The steered drive wheel of a glass lifter turns on a vertical spindle. This housing holds the spindle's two taper roller bearings in the rear beam.

Heights from the underside of its flange:
- A 12 mm flange, at 0 to 12, is welded round the housing and screwed to the beam.
- The beam's top plate, at 200 to 212, has an 87 mm opening that the housing passes through.
- Lower bearing: 72 outside, 15 wide, its outer ring backed at height 30. Upper bearing: 72 outside, 18.25 wide, backed at 182. Outer rings are pressed in.
- A 72 x 8 shaft seal closes each end.
- The spindle between the bearings is up to 50 mm thick.
- Peak drive loads the lower bearing sideways with 9.3 kN and the upper with 6.4 kN.

200 a year. Floor water and dust reach the lower end.

Both outer rings are 72 mm, so one bore size, 71.98, serves both ends for a press fit. I turn the housing from thick S355 tube, which welds well to the flange. The seats are bored only after that weld, because its heat would pull them out of round.

The outside is 86 mm. It passes the 87 mm opening and leaves a 7 mm wall round the seats. The upper bearing's 6.4 kN acts about 180 mm above the flange: 1.15 kN m on a section modulus of 31,800 mm³, or 36 MPa.

Between the seats the bore narrows to 65 mm. This leaves a 3.5 mm shoulder behind each ring and 7.5 mm of air round the spindle. The lower ring opens to about 62.7 mm at its back, so a drift catches just over 1 mm of the ring's edge and can drive a worn ring out. A 62 mm neck would hide that edge completely. The counterbores are 32 mm deep below and 30 above, enough for bearing and seal. Chamfers of 1 mm lead the rings and seals in.

The part in OpenSCAD (millimetres):

```openscad
// Head tube. z = 0 is its lower end, 2 mm below the flange's underside.

$fn = 96;

BEAM_TOP = 560;
HOUSING_D = 71.98;
NECK_R = 32.5;  // leaves the lower ring's back edge open to a drift
HEAD_TUBE_D = 86;
HEAD_TUBE = [346, BEAM_TOP];
HEAD_TUBE_SEATS = [378, 530];

r = HEAD_TUBE_D / 2;
seat = HOUSING_D / 2;
neck = NECK_R;
low = HEAD_TUBE_SEATS[0] - HEAD_TUBE[0];
high = HEAD_TUBE_SEATS[1] - HEAD_TUBE[0];
end = HEAD_TUBE[1] - HEAD_TUBE[0];

module tube() {
    rotate_extrude()
        polygon([
            [seat + 1, 0], [r - 1, 0], [r, 1],
            [r, end - 1], [r - 1, end], [seat + 1, end],
            [seat, end - 1], [seat, high], [neck, high],
            [neck, low], [seat, low], [seat, 1]
        ]);
}

tube();
```
